A steel cone carries the knob of a glass lid. Its lower edge needs a soft ring that keeps steel off glass and water out of the hollow.

Datum: the lid's axis and the plane of the cone's lower edge. The cone is 66 mm outside, of 0.6 mm sheet. Its edge stands upright, then the wall leans inward, rising at 23.7° from level; outside, the two would meet in a sharp corner 2 mm up, and the bend has a 1.2 mm radius inside. The glass below falls outward on a 160 mm radius whose centre lies 15 mm from the axis.

When the knob's screw is tight, with about 200 N, the edge should stand 1 mm above the glass. The ring must not creep out or show beyond the cone.

It meets steam at 100 °C, dishwater and food vapour. 50,000 a year.

A ring that only lay under the edge could slide out, so this one fills the cone's inside corner and is held by it. Its upper part follows the upright edge, the bend and the sloping wall. A foot runs out beneath the steel to 65 mm across, which is 0.5 mm short of the cone's outside all round. Run out to the full 66 mm, it would bulge past the edge by a few tenths of a millimetre when squeezed, and the ring may not show beyond the cone. Squeezing a width of 2.5 mm by 0.5 mm displaces 1.25 mm² of the section. Spread over the free faces, about 1 mm high outside and 3.4 mm inside, that is a bulge of some 0.3 mm, and 0.4 mm at its crown, so it stays under the steel.

The foot is 1.5 mm thick when free. Squeezed by 0.5 mm, it leaves the 1 mm asked for between steel and glass. Only 0.1 mm of the steel's edge bears on it, so the ring gives about 0.1 mm more than one that ran out to 66 mm, for which a foot of 1.4 mm would do. The ring is 2.5 mm wide, from 60 to 65 mm across, about 490 mm² of contact, so 200 N presses it with some 0.4 MPa. Its underside slopes with the glass and touches across the full width.

Food-grade silicone stands the steam, and at 40 Shore A it is soft enough to follow the glass. It is compression moulded, parted level with the top of the foot, where the ring is widest, so there is no undercut.

The part in CadQuery (millimetres):

```python
"""Gasket. It fills the corner of the base, and its foot runs out under the steel edge."""

from math import atan, cos, pi, sin, sqrt, tan
import cadquery as cq

DOME_H = 29.5
DOME_R = 160
DOME_FLAT = 15
BASE_D, BASE_H, BASE_T, BASE_EDGE, BASE_BEND = 66, 11, 0.6, 2, 1.8
WAIST_D = 25
GASKET_W, GASKET_FOOT = 2.5, 1.5
GASKET_INSET = 0.5  # room for the squeezed foot to bulge without showing


def dome_z(r):
    """Height of the glass's top face."""
    return DOME_H - DOME_R + sqrt(DOME_R**2 - (r - DOME_FLAT)**2)


outer, skirt = BASE_D / 2, BASE_D / 2 - BASE_T
foot = outer - GASKET_INSET
inner = foot - GASKET_W
cone = atan((BASE_H - BASE_EDGE) / (outer - WAIST_D / 2))
roof = lambda r: BASE_EDGE + (outer - r) * tan(cone) - BASE_T / cos(cone)
# Distance from the corner under the roof to each end of its bend
setback = (BASE_BEND - BASE_T) * tan((pi / 2 - cone) / 2)

gasket = (
    cq.Workplane("XZ")
    .moveTo(inner, dome_z(inner) - dome_z(foot) - GASKET_FOOT)
    .lineTo(foot, -GASKET_FOOT)
    .lineTo(foot, 0)
    .lineTo(skirt, 0)
    .lineTo(skirt, roof(skirt) - setback)
    .tangentArcPoint(
        (skirt - setback * cos(cone), roof(skirt) + setback * sin(cone)), relative=False
    )
    .lineTo(inner, roof(inner))
    .close()
    .revolve(360, (0, 0, 0), (0, 1, 0))
)

result = gasket
```
